This fixed contact brings 630 A from a customer's cable into one pole of a switch. Four per switch make 12,000 a year. x is from the pole's middle, y upward from the deck's middle.

- Sprung copper bridges grip it front and back, with their ends at y = 36. They slide sideways from x = −24…−6 (closed) to 6…24 (open), and must then be 12 mm clear. Open, front and back bridges stand 5.2 mm apart.
- Their carrier fills y below 20. Arc plates fill x = ±3 from y = 24 to 47. The chamber's wall is at x = −30.
- The seat is 6.3 mm deep, with M6 threads at x = ±7, y = 70. Its mouth is 40.4 mm wide at the floor.
- Outside, an M12 lug or bar, 40 mm wide, is bolted at y = 113 to either face. A cable may pull it forward with 250 N.

It may run at most 70 K above 40 °C air.

Heat governs the section. The bar is 40 × 6 mm copper ETP and carries 630 / 240 = 2.6 A/mm². It is silver plated, so that its joints and sliding faces keep a low resistance. At 12,000 a year a blanking die pays.

Inside, the bar narrows to a blade of 23.5 mm. Its edge at x = −6 gives the 12 mm break, and the chamber's wall limits the other side. We accept 630 / 141 = 4.5 A/mm² there because the blade is short. The blade starts at y = 24, clear of the carrier, and the bridges overlap it by 12 mm. The full width begins at y = 54, above the arc plates.

Ramps 3.4 mm wide thin the blade's edge to 5 mm, so it enters between bridges 5.2 mm apart and spreads them.

The cable bends the bar most at its two bolt holes: 250 × 43 / 180 mm³ = 60 MPa. The 13 mm lug hole lies 18 mm from the end, amid a field of coined dimples.

The part in CadQuery (millimetres):

```python
"""Front terminal."""

from math import dist

import cadquery as cq

PLAY = 0.2  # between two bridges that lie side by side
CLEAR = {3: 3.2, 4: 4.5, 5: 5.5, 6: 6.6}  # ISO 273 clearance holes
BAR_WIDTH = 40
BAR = 6
BAR_CORNER = 5
LUG_HOLE, LUG_EDGE = 13, 18  # pads for M12 cable lugs
TERMINAL_TIP = 131
BLADE_WIDTH, BLADE_TIP, BLADE_ROOT, BLADE_KNEE, SHOULDER = 23.5, 24, 54, 62, 74
CONTACT_BOLT_Y, CONTACT_BOLT_PITCH = 70, 14  # two M6 bolts hold each fixed contact, beyond the blade's throat
DIMPLE, DIMPLE_DEPTH, DIMPLE_PITCH, DIMPLE_COLUMNS, DIMPLE_ROWS = 1.4, 0.4, 3, 12, 13
LINK_HOLE = CLEAR[6]
STROKE = 30
BRIDGE_LENGTH = 72
BRIDGE_WIDTH = 8.9
BRIDGE_PAIR = 2 * BRIDGE_WIDTH + PLAY
BLADE_EDGE, RAMP, RAMP_RISE, RAMP_END = (STROKE - BRIDGE_PAIR) / 2, 3.4, 0.5, BRIDGE_LENGTH / 2 + 2


def blade(end, corner):
    """A fixed contact: the bar narrows to a blade on one side."""
    near, far, half = -BLADE_EDGE, -BLADE_EDGE - BLADE_WIDTH, BAR_WIDTH / 2
    # corners (x, y, radius)
    shape = [(near, BLADE_TIP, 0), (far, BLADE_TIP, 3), (far, BLADE_KNEE, 3), (-half, SHOULDER, 3),
             (-half, end, corner), (half, end, corner), (half, BLADE_ROOT, 3), (near, BLADE_ROOT, 4)]
    body = cq.Workplane("XY").polyline([(x, y) for x, y, _ in shape]).close().extrude(BAR / 2, both=True)
    for x, y, radius in shape:
        if radius:
            body = body.edges(cq.selectors.NearestToPointSelector((x, y, 0))).fillet(radius)
    return (
        body.faces(">Z").workplane(origin=(0, CONTACT_BOLT_Y, 0))
        .rarray(CONTACT_BOLT_PITCH, 1, 2, 1)
        .hole(LINK_HOLE)
    )


def lead_in():
    """A ramp on the blade's edge, which parts the bridges."""
    ramp = [(-BLADE_EDGE, BAR / 2 - RAMP_RISE), (-BLADE_EDGE - RAMP, BAR / 2), (-BLADE_EDGE, BAR / 2)]
    return (
        cq.Workplane("XZ", origin=(0, BLADE_TIP, 0))
        .polyline(ramp).close()
        .extrude(-(RAMP_END - BLADE_TIP))
    )


def dimples(tip, hole):
    """The field of coined dimples round a cable lug's hole."""
    field = [((i - (DIMPLE_COLUMNS - 1) / 2) * DIMPLE_PITCH, tip - (j + 1.5) * DIMPLE_PITCH)
             for i in range(DIMPLE_COLUMNS) for j in range(DIMPLE_ROWS)]
    cone = cq.Solid.makeCone(0, DIMPLE / 2, DIMPLE_DEPTH)
    return (
        cq.Workplane("XY", origin=(0, 0, BAR / 2 - DIMPLE_DEPTH))
        .pushPoints([p for p in field if dist(p, hole) > LUG_HOLE / 2 + DIMPLE])
        .eachpoint(lambda loc: cone.moved(loc))
    )


hole = (0, TERMINAL_TIP - LUG_EDGE)
ramp = lead_in()

result = (
    blade(TERMINAL_TIP, BAR_CORNER)
    .cut(ramp)
    .cut(ramp.mirror("XY"))
    .cut(dimples(TERMINAL_TIP, hole))
    .cut(cq.Workplane("XY").center(*hole).circle(LUG_HOLE / 2).extrude(BAR, both=True))
)
```
